Two of these connect the ends of a row of AAA cells in a toy to its leads, one at the plus pole and one at the minus pole; one design serves both, 40,000 a year.

Each goes up from below into a slot in the plastic end wall of the cell bay. The slot is 9.6 mm wide and 0.4 mm deep, and closed by the bay's ceiling. The battery door shuts the bay from below, 11.4 mm under the ceiling. The cell's axis runs 5.6 mm below the ceiling, on the slot's middle. Lips in front of the slot end 1.6 mm from its back; a cell put in the wrong way round stops against them and must get no contact.

Above the slot the ceiling is 1.3 mm thick, with an opening of 3.6 x 1.2 mm. A 28 AWG lead is soldered on there, from above. At the minus pole a coil spring, 4.2 mm outside and 3.4 mm inside, is soldered on and presses with about 5 N.

It carries 0.8 A at most and must stay put while children's parents change cells.

A coil spring does the pressing, so the contact itself needn't be springy. Plain DC01 steel, 0.3 mm thick and nickel plated, is stiff enough, solders well and is stamped in one die.

A barb on each edge makes the plate 9.9 mm wide there, in a slot of 9.6 mm. The barbs slope towards the ceiling, so the plate slides in and then bites about 0.15 mm into each flank. The rest is 9.2 mm wide and goes in freely.

On the cell's axis a dimple stands 0.7 mm high. Its foot is 3.4 mm across and centres the spring; at the other pole its top meets the cell's pip. It ends 1.0 mm from the slot's back, behind the lips, so the flat end of a reversed cell can't reach it.

A tag, 3.2 mm wide, passes through the ceiling and stands 3 mm above it. Its 1.5 mm hole takes the lead's end for soldering.

The part in CadQuery (millimetres):

```python
"""End contact. y is up from the bay's ceiling, z points from the slot's back at the cell."""

import cadquery as cq

PITCH = 8
LEAD_IN = 0.3
RIB = 1.2
CELL_PITCH = 10.8
CELL_Z = 9
BAY_Z = 14.6
CONTACT_H = 11.2
CONTACT_T = 0.3
CONTACT_CORNER_R = 1
BARB = (0.35, 1.2)  # how far it stands out, distance from the roof
BARB_GRIP = 0.15  # a side: the barbs cut this far into the flanks of their slot
DIMPLE = (2, 0.7)  # top, height; its foot centres the spring
TAG = (3.2, 4.3)  # width, height
CONTACT_HOLE_D = 1.5  # takes the die's pilot, and on a tag the lead


def row(count, pitch=PITCH):
    return [pitch * (k - (count - 1) / 2) for k in range(count)]


def contact_outline(cells, tag=False):
    """The blank's corners (x, y, radius), with a barb on each edge that bites into the slot."""
    wide = cells * CELL_PITCH / 2 - RIB / 2 + BARB_GRIP
    edge = wide - BARB[0]
    half = [(edge, -CONTACT_H, CONTACT_CORNER_R), (edge, -BARB[1] - 1 - BARB[0], 0), (wide, -BARB[1] - 1, 0), (wide, -BARB[1], 0), (edge - BARB[0], 0, LEAD_IN)]
    if tag:
        half += [(TAG[0] / 2, 0, LEAD_IN / 2), (TAG[0] / 2, TAG[1], CONTACT_CORNER_R)]
    return half + [(-x, y, r) for x, y, r in reversed(half)]


def dimple_places(cells):
    return [(x, CELL_Z - BAY_Z) for x in row(cells, CELL_PITCH)]


def contact_hole(tag):
    return (0, TAG[1] - TAG[0] / 2 if tag else CELL_Z - BAY_Z)


cells = 1
tag = True

corners = contact_outline(cells, tag)
top, high = DIMPLE
plate = (
    cq.Workplane("XY")
    .polyline([(x, y) for x, y, _ in corners])
    .close()
    .moveTo(*contact_hole(tag))
    .circle(CONTACT_HOLE_D / 2)
    .extrude(CONTACT_T)
)
for x, y, r in corners:
    if r:
        plate = plate.edges(cq.selectors.NearestToPointSelector((x, y, CONTACT_T / 2))).fillet(r)

for x, y in dimple_places(cells):
    dimple = cq.Workplane(obj=cq.Solid.makeCone(top / 2 + high, top / 2, high)).translate((x, y, 0))
    plate = plate.union(dimple.translate((0, 0, CONTACT_T))).cut(dimple)

result = plate
```
